- The pivot of a 2.2 m X-ray arm: links the arm's steel box beam, wall 5 mm, to a slewing bearing.
- Datum: the beam's back wall and the pivot axis.
- Bearing inner ring: face 29 mm from the wall, bore 90 mm, twelve holes for M8 on a 112 mm circle. Its outer ring begins at 138.6 mm diameter and stands still.
- The same beam wall holds a gearbox, whose pinion runs 127 mm from the pivot and meshes with a gear on the outer ring.
- Carries 2.2 kN and 0.9 kN m of tipping.
- 200 a year, in a heated room.

Two things must be true here: the bearing's seat, and its distance from the pinion. A finished hub would lose both in the heat of welding. So I turn it from S235 tube with stock on face and pilot, weld it to the beam, and mill both surfaces there in one set-up with the gearbox's bore.

The pilot is 89.97 mm for the 90 mm bore and stands 8 mm high with a lead-in chamfer. Outside, 138 mm is as large as the inner ring allows before the hub touches the fixed one, and it gives the longest weld. The bore is 72 mm, so the 33 mm wall surrounds the M8 threads well. Tipping puts 4 × 900 / (12 × 0.112) = 2.7 kN on the worst screw; the threads are 20 mm deep.

CAD program (build123d, mm):

```python
"""Hub."""

import math
from functools import cache
from build123d import *

PLATE_T = 20
HUB_PLATE_BACK = -5
HUB_PLATE_FRONT = HUB_PLATE_BACK - PLATE_T
RING_ID = 90
RING_W = 25
INNER_PCD = 112
RING_BACK = HUB_PLATE_FRONT + 4
RING_FRONT = RING_BACK - RING_W
HUB_D = 138
BEAM_BACK = -75
CUT = Mode.SUBTRACT


def plane(axis, at):
    """The sketch plane square to an axis: "x" has (y, z), "y" has (x, z), "z" has (x, y)."""
    return {"x": Plane.YZ.offset(at), "y": Plane.XZ.offset(-at), "z": Plane.XY.offset(at)}[axis]


def polar(r, angle, centre=(0, 0)):
    return (centre[0] + r * math.cos(math.radians(angle)), centre[1] + r * math.sin(math.radians(angle)))


def bolt_circle(d, count, start=0, centre=(0, 0)):
    return [polar(d / 2, start + 360 * k / count, centre) for k in range(count)]


def outline(points):
    """A polygon; a third number rounds that corner."""
    corners, spots = [Vector(p[0], p[1]) for p in points], []
    for k, corner in enumerate(corners):
        r = points[k][2] if len(points[k]) > 2 else 0
        back, on = ((corners[n % len(corners)] - corner).normalized() for n in (k - 1, k + 1))
        half = math.acos(max(-1, back.dot(on))) / 2
        arc = r and [corner + back * (r / math.tan(half)), corner + (back + on).normalized() * (r / math.sin(half) - r), corner + on * (r / math.tan(half))]
        spots.append(arc or [corner])
    edges = []
    for spot, after in zip(spots, spots[1:] + spots[:1]):
        edges += [Edge.make_three_point_arc(*spot)] if len(spot) == 3 else []
        edges += [Edge.make_line(spot[-1], after[0])] if (after[0] - spot[-1]).length > 1e-6 else []
    return Face(Wire(edges))


def rods(axis, points, d, a, b, mode=Mode.ADD):
    with Locations(*[plane(axis, (a + b) / 2).location * Pos(*p) for p in points]):
        Cylinder(d / 2, abs(b - a), mode=mode)


def holes(axis, points, d, a, b):
    rods(axis, points, d, a, b, CUT)


def spun(profile, mode=Mode.ADD):
    """Revolves (radius, z) points about z."""
    revolve(Plane.XZ * outline(profile), Axis.Z, mode=mode)


INNER_HOLES = bolt_circle(INNER_PCD, 12, 15)


def hub_profile(stock=0):
    """Face and pilot keep some stock until the hub is welded on."""
    face, pilot, r = RING_FRONT - BEAM_BACK, RING_ID / 2 - 0.015, HUB_D / 2
    return [(36, 0), (r, 0), (r, face - 1), (r - 1 - stock, face + stock), (pilot + stock, face + stock), (pilot + stock, face + 7 - stock), (pilot - 1, face + 8), (36, face + 8)]


@cache
def make_hub():
    """Welded to the beam; z runs from the beam to the bearing."""
    face = RING_FRONT - BEAM_BACK
    with BuildPart() as part:
        spun(hub_profile())
        holes("z", INNER_HOLES, 8, face - 20, face)
    return part.part


result = make_hub()
```
